Inside a connector's cable gland, this part turns the push of a cone into an even squeeze on a rubber bushing. Stations in mm run rearward from a shoulder in the housing.

- Housing: a hexagonal seat, 29.6 across flats with 6.5 corner radii, runs back from the shoulder. Ahead of it the bore is round, 27.5 across. The part must not turn, or it would twist the cord.
- Bushing: 24 outside, ending at 20. Its 27 mm flange stands 1 proud of the shoulder and must be pressed flush.
- Cone: it slides in the same hexagon. Slack, its bore is 27.2 across at station 20.1, narrowing at 45° for the first 1 mm and then at 25° to the axis. It advances 5.

The bushing must close at least 2.0 a side. The cone pushes with up to 600 N. When the gland is undone, the part has to open again by itself. It touches no live parts and sees damp air. 50,000 a year.

Closing 2 mm a side and opening again calls for long, thin fingers on a solid head. Unfilled PA6 bends far enough for this, and with no live parts near it needs no flame-retardant grade.

The head is a hexagon 29.3 mm across flats and 2.5 mm thick. It keys in the seat, presses the bushing's flange and stops on the shoulder. Even if the shoulder took all 600 N, its face of about 130 mm² would see 4.6 MPa.

Twelve fingers, 18 mm long, taper from 2 mm thick at the root to 1.6 mm at the tip. The cone closes them by 1 + 4 × tan 25° = 2.9 mm. The strain at the root is then about 1.5 × 2 × 2.9/18² = 2.7%.

The gaps are 2 mm wide at the tips and would shut only after 12 × 2/(2π) = 3.8 mm, so the fingers never lock against each other. Their noses are bevelled to enter the cone. Blades in the mould form the gaps, which narrow toward the root for draft.

The model, in FreeCAD:

```python
"""Collet. z = 0 is the housing's shoulder and the fingers point to -z, so station 20 is z = -20."""

import FreeCAD as App
import Part
from FreeCAD import Vector
from math import cos, pi, radians, sin, tan

DRAFT = 0.6
SLOPE = tan(radians(DRAFT))
SEAT_R = 14.8
SEAT_CORNER = 6.5
BUSH_R = 12
COLLET_R, COLLET_L, FINGERS, FINGER_GAP = SEAT_R - 0.15, 20.5, 12, 2
FINGER_L, FINGER_ROOT, FINGER_T, FINGER_NOSE = 18, 2, 1.6, 0.4


def turned(points):
    """Revolves an outline of (radius, z) about z."""
    outline = Part.makePolygon([Vector(r, 0, z) for r, z in points + points[:1]])
    return Part.Face(outline).revolve(Vector(0, 0, 0), Vector(0, 0, 1), 360)


def cored(d, z0, z1):
    """Hole of diameter d at z0 that widens by the draft toward z1."""
    depth = abs(z1 - z0)
    return Part.makeCone(d / 2, d / 2 + depth * SLOPE, depth, Vector(0, 0, z0), Vector(0, 0, z1 - z0))


def seat_outline(r):
    """The gland's rounded hexagon, r from the axis to its flats."""
    corner = SEAT_CORNER + r - SEAT_R
    core_r = (r - corner) / cos(pi / 6)
    core = Part.makePolygon([Vector(core_r * cos(i * pi / 3), core_r * sin(i * pi / 3), 0) for i in (0, 1, 2, 3, 4, 5, 0)])
    return Part.Face(core.makeOffset2D(corner))


def gap_outline(z, inset):
    """The outline of the finger gap on +x at height z."""
    x0, x1 = BUSH_R - 2.5 + inset, BUSH_R + 2.5 - inset
    y = FINGER_GAP / 2 - inset
    return Part.makePolygon([Vector(x0, -y, z), Vector(x1, -y, z), Vector(x1, y, z), Vector(x0, y, z), Vector(x0, -y, z)])


tip_r, foot = BUSH_R + FINGER_T, FINGER_L - COLLET_L
part = seat_outline(COLLET_R).extrude(Vector(0, 0, foot))
part = part.fuse(turned([(0, foot), (BUSH_R + FINGER_L * SLOPE + FINGER_ROOT, foot), (tip_r, FINGER_NOSE - COLLET_L), (tip_r - 0.6, -COLLET_L), (0, -COLLET_L)]))
part = part.cut(cored(2 * BUSH_R, -COLLET_L, 0))
gap = Part.makeLoft([gap_outline(-COLLET_L, 0), gap_outline(foot, FINGER_L * SLOPE)], True, True)
part = part.cut([gap.rotated(Vector(0, 0, 0), Vector(0, 0, 1), i * 360 / FINGERS) for i in range(FINGERS)])

result = part.removeSplitter()
Part.show(result)
```
